The plate drawer of a laboratory reader hangs on this block, which slides 260 mm on two 8 mm rods between walls 326 mm apart, in flanged bushes 10 mm outside with 1 mm flanges and 0.07 mm play. From its rear face, the drawer's middle line and the top of the 8 mm tray below it, the rods lie at y = ±53 mm, z = 10.5 mm, the tray's M4 threads at x = 27 and 55 mm, y = ±25 mm, and a 6 x 3 mm parking magnet in the rear face at y = 0, z = 4.5 mm, while a belt clamp and a sensor flag, both 12 mm wide, sit at y = 65 and -65 mm, x = 38 mm, each on two M3 screws 5.5 mm above and below rod height. The roof is at z = 25 mm, the belt pulls with up to 41 N, the tray's far end lies 199 mm from the block's middle and 1 mm above the floor, and 800 blocks are needed a year.

Walls 326 mm apart and a 260 mm stroke leave 66 mm, or 64 mm of block between the bush flanges. All of that length is used, because it steadies the tray: 0.07 mm of play lets the far end sink 0.07 x 199 / 66 = 0.2 mm, well within the 1 mm gap.

The block is milled from aluminium 6061-T6 and anodised black. Each 10 mm bore runs straight through a cheek 20 mm wide and 21 mm high, so its two bushes line up. Between the cheeks only a 9 mm web remains, which saves moving mass and is still thick enough for the 6.1 mm magnet seat.

Pads stand 3 mm out from the sides for clamp and flag. Their M3 holes are 8 mm deep with the drill's run-out; started from the plain side, they would break into the bush bores. The pads run into the sides with 7 mm radii.

The part in build123d (millimetres):

```python
"""Carriage. Its rear face lies at x = -159; y = 0 is the drawer's middle line and z = 0 the top of the tray."""

from math import radians, tan
from build123d import *

CUT, LOW = Mode.SUBTRACT, (Align.CENTER, Align.CENTER, Align.MIN)
UP = (0, 0, 1)
RIGHT = (1, 0, 0)
FORE = (0, -1, 0)
AFT = (0, 1, 0)
PITCH = {3: 0.5, 4: 0.7, 5: 0.8, 6: 1}
CLEAR = {3: 3.4, 4: 4.5}


def grid(xs, ys):
    return [(x, y) for x in xs for y in ys]


def on(z, points):
    return [(p[0], p[1], z) for p in points]


MAGNET_H = 3
MAGNET_SEAT = 6.1
ROD_Y = 53
ROD_Z = 19.5
CARRIER_GAP = 1
CARRIER_T = 8
CARRIAGE, CARRIAGE_H, WEB_T, WEB_HALF, PAD_Y = (-159, -95, -62, 62), 21, 9, 42, 65
CARRIAGE_SCREWS, BUSH_D = grid((-132, -104), (-25, 25)), 10
CLAMP_X = -121
CLAMP_W = 12
CLAMP_PITCH = 11
CARRIAGE_Z, CLAMP_SCREWS = CARRIER_GAP + CARRIER_T, grid((0,), (-CLAMP_PITCH / 2, CLAMP_PITCH / 2))
PAD_TAPS = [(3, 6.5, [(CLAMP_X, y, ROD_Z - CARRIAGE_Z + z) for _, z in CLAMP_SCREWS], along) for y, along in ((-PAD_Y, AFT), (PAD_Y, FORE))]


def outline(x0, x1, y0, y1, r=0, plane=Plane.XY):
    with BuildSketch(plane) as sketch:
        with Locations(((x0 + x1) / 2, (y0 + y1) / 2)):
            RectangleRounded(x1 - x0, y1 - y0, r) if r else Rectangle(x1 - x0, y1 - y0)
    return sketch.sketch


def block(x0, x1, y0, y1, z0, z1, r=0, taper=0, mode=Mode.ADD):
    face = outline(x0, x1, y0, y1, r, Plane.XY.offset(z0)).face()
    return extrude(face if z1 > z0 else -face, abs(z1 - z0), taper=taper, mode=mode)


def facing(direction, points):
    return [Plane(p, z_dir=direction).location for p in points]


def peg(d, length, points=((0, 0, 0),), along=UP, draft=0, mode=Mode.ADD):
    with Locations(*facing(along, points)):
        if draft:
            Cone(d / 2, d / 2 + length * tan(radians(draft)), length, align=LOW, mode=mode)
        else:
            Cylinder(d / 2, length, align=LOW, mode=mode)


def bore(d, depth, points=((0, 0, 0),), along=UP, draft=0):
    peg(d, depth, points, along, draft, CUT)


def tapped(d, depth, points, along=UP):
    bore(d, depth, points, along)
    bore(d - PITCH[d], depth + 3 * PITCH[d], points, along)


def holes(*groups):
    with BuildSketch() as sketch:
        for d, points in groups:
            with Locations(*[p[:2] for p in points]):
                Circle(d / 2)
    return sketch.sketch


x0, x1, _, side = CARRIAGE
with BuildPart() as carriage:
    with BuildSketch():
        add(outline(*CARRIAGE, 1))
        add(outline(CLAMP_X - CLAMP_W, CLAMP_X + CLAMP_W, -PAD_Y, PAD_Y))  # pads for belt clamp and flag
        add(holes((14, grid((CLAMP_X - CLAMP_W, CLAMP_X + CLAMP_W), (-side - 7, side + 7)))), mode=CUT)
    extrude(amount=CARRIAGE_H)
    block(x0, x1, -WEB_HALF, WEB_HALF, WEB_T, CARRIAGE_H, mode=CUT)
    bore(BUSH_D, x1 - x0, on(ROD_Z - CARRIAGE_Z, grid((x0,), (-ROD_Y, ROD_Y))), RIGHT)
    bore(CLEAR[4], WEB_T, CARRIAGE_SCREWS)
    bore(MAGNET_SEAT, MAGNET_H, [(x0, 0, WEB_T / 2)], RIGHT)
    for taps in PAD_TAPS:
        tapped(*taps)

result = carriage.part
```
